The rear wheel of a jet-driven pool cleaner sits in a fork that the owner turns by hand to choose a curve; the fork must then stay put. Sizes are from the axis of its upright pivot pin, heights from the floor. The pin, 9 mm thick, hangs from a roof at 59.5 and ends at 50 on a 12 mm screw flange. The wheel's axle lies 28 behind, at 27.5. The wheel is 53 across, its hub 23.4 long. Its axle pin is 7.0 thick, with a 5.5 neck at the right end, flattened to 4.0, that must not turn. On the left, seven notches 4° apart face the pivot, 0.7 deep, roots at radius 24, reaching down to 55. Posts of 5.5, 24 behind and 24.3 to each side, must stop the fork at 12°. Astern the wheel leads, and side forces of 1 N try to turn it. Set down on land, it takes 48 N. 30,000 a year, always wet.

A wheel that leads its pivot wants to swing round, here with 1 N × 28 mm = 0.03 N m, so the fork needs a positive hold. I mould a sprung pawl in one piece with it. Its arm is 18 mm long, 2.5 thick and 3.5 deep, and must bend 0.7 mm to leave a notch. In glass-filled polypropylene that takes about 8 N, or some 0.2 N m at the notches' radius: ample for the wheel, easy by hand. The strain is 1.5 × 2.5 × 0.7/18² = 0.8%.

A 3.5 mm top plate lies close under the roof, which takes the tilt of the 48 N load. The sleeve is 9.1 mm tall in 9.5 mm of room, so that the screw never clamps it. The sides stand 16 mm out, where they meet the posts at 12°.

The cheeks are 4 mm thick at the top. One has a round 7.5 mm hole, the other a 6 mm hole with flats 4.5 apart that key the axle pin.

The part in build123d (millimetres):

```python
"""Stern fork. About its kingpin. It is turned by hand, and the tooth of its sprung pawl keeps it in one of the tray's notches"""

import math
from functools import cache
from build123d import *

DRAFT = 1
RIB_DRAFT = 0.6
WHEEL_D = 53
AXLE_Z = WHEEL_D / 2
CHEEK_Y, CHEEK_L, CHEEK_T, CHEEK_Z, CHEEK_R = 14, 28, 4, 15.5, 9
AXLE_HOLE = 7.5
NECK_HOLE = 6
NECK_FLATS = 4.5
TRAIL = 28
FORK_T = 3.5
KINGPIN_D = 9
KINGPIN_Z = 50
SLEEVE_D = 14.5
STERN_WELL_Z = 59.5
STERN_RISE = 1  # the stern wheel stands this much higher than the others, so that it and the nose wheel never bear together
CLICK_R = 24
PAWL_L, PAWL_T, PAWL_Y, PAWL_ROOT, PAWL_TOOTH = 18, 2.5, 17.7, 4, 2.4


def lean(height, angle=DRAFT):
    return abs(height) * math.tan(math.radians(angle))


def up(z):
    return Plane.XY.offset(z)


def down(z):
    return Plane((0, 0, z), x_dir=(1, 0, 0), z_dir=(0, 0, -1))


def both_sides(places):
    return [(x, side * y) for x, y in places for side in (1, -1)]


def post(d, z0, z1, draft=RIB_DRAFT):
    """A round boss or cored hole, d across at z0, that narrows toward z1 (widens, with a negative draft)."""
    foot, height = up(z0) if z1 > z0 else down(z0), abs(z1 - z0)
    return Solid.make_cone(d / 2, d / 2 - lean(height, draft), height, foot) if draft else Solid.make_cylinder(d / 2, height, foot)


def block(length, width, z0, z1, draft=DRAFT, r=0):
    """A rib, pad or pocket, length by width at z0, that narrows toward z1 (widens, with a negative draft)."""
    if draft < 0:
        grown = lean(z1 - z0, -draft)
        return block(length + 2 * grown, width + 2 * grown, z1, z0, -draft, r and r + grown)
    with BuildPart() as pad:
        with BuildSketch(up(z0) if z1 > z0 else down(z0)):
            RectangleRounded(length, width, r) if r else Rectangle(length, width)
        extrude(amount=abs(z1 - z0), taper=draft)
    return pad.part


def neck_hole(length):
    """Along y. Its flats keep the pin from turning, so that the pin's prongs take the weight on edge"""
    with BuildPart() as hole:
        with BuildSketch(Plane.XZ):
            Circle(NECK_HOLE / 2)
            Rectangle(NECK_HOLE + 1, NECK_FLATS, mode=Mode.INTERSECT)
        extrude(amount=-length)
    return hole.part


@cache
def cheeks(top):
    """The two cheeks of a wheel's fork; the pin goes in from +y."""
    with BuildPart() as pair:
        with Locations(*both_sides([(0, CHEEK_Y)])):
            add(block(CHEEK_L, CHEEK_T, top, CHEEK_Z, RIB_DRAFT))
        fillet(pair.edges().group_by(Axis.Z)[0].filter_by(Axis.Y), CHEEK_R)
        with Locations((0, CHEEK_Y, AXLE_Z)):
            Cylinder(AXLE_HOLE / 2, CHEEK_T, rotation=(90, 0, 0), mode=Mode.SUBTRACT)
        with Locations((0, -CHEEK_Y - CHEEK_T, AXLE_Z)):
            add(neck_hole(2 * CHEEK_T), mode=Mode.SUBTRACT)
    return pair.part


top, half = STERN_WELL_Z - 0.2, CHEEK_Y + CHEEK_T / 2
with BuildPart() as fork:
    with BuildSketch(down(top)) as bridge:
        rear, front = -TRAIL - CHEEK_L / 2, -TRAIL + CHEEK_L / 2
        Polygon((rear, -half), (front, -half), (SLEEVE_D / 2 + 1, -SLEEVE_D / 2), (SLEEVE_D / 2 + 1, SLEEVE_D / 2), (front, half), (rear, half), align=None)
        fillet(bridge.vertices().group_by(Axis.X)[-1], 4)
    extrude(amount=FORK_T, taper=RIB_DRAFT)
    with BuildSketch(down(top)) as pawl:
        root, back, tooth, tip = -PAWL_L - PAWL_ROOT, PAWL_Y + PAWL_T, PAWL_TOOTH / 2, CLICK_R - 0.02
        Polygon(*[(x, -y) for x, y in ((root, half - 1), (root, back), (-tooth, back), (-tooth, tip - tooth), (0, tip), (tooth, tip - tooth), (tooth, PAWL_Y), (-PAWL_L, PAWL_Y), (-PAWL_L, half - 1))], align=None)
        fillet([v for v in pawl.vertices() if abs(v.X + PAWL_L) < 0.01 and abs(abs(v.Y) - PAWL_Y) < 0.01], 1)
    extrude(amount=FORK_T, taper=RIB_DRAFT)
    with Locations((-TRAIL, 0, STERN_RISE)):
        add(cheeks(top - STERN_RISE))
    add(post(SLEEVE_D, top, KINGPIN_Z + 0.2))
    add(post(KINGPIN_D + 0.3, top, KINGPIN_Z), mode=Mode.SUBTRACT)

result = fork.part
```
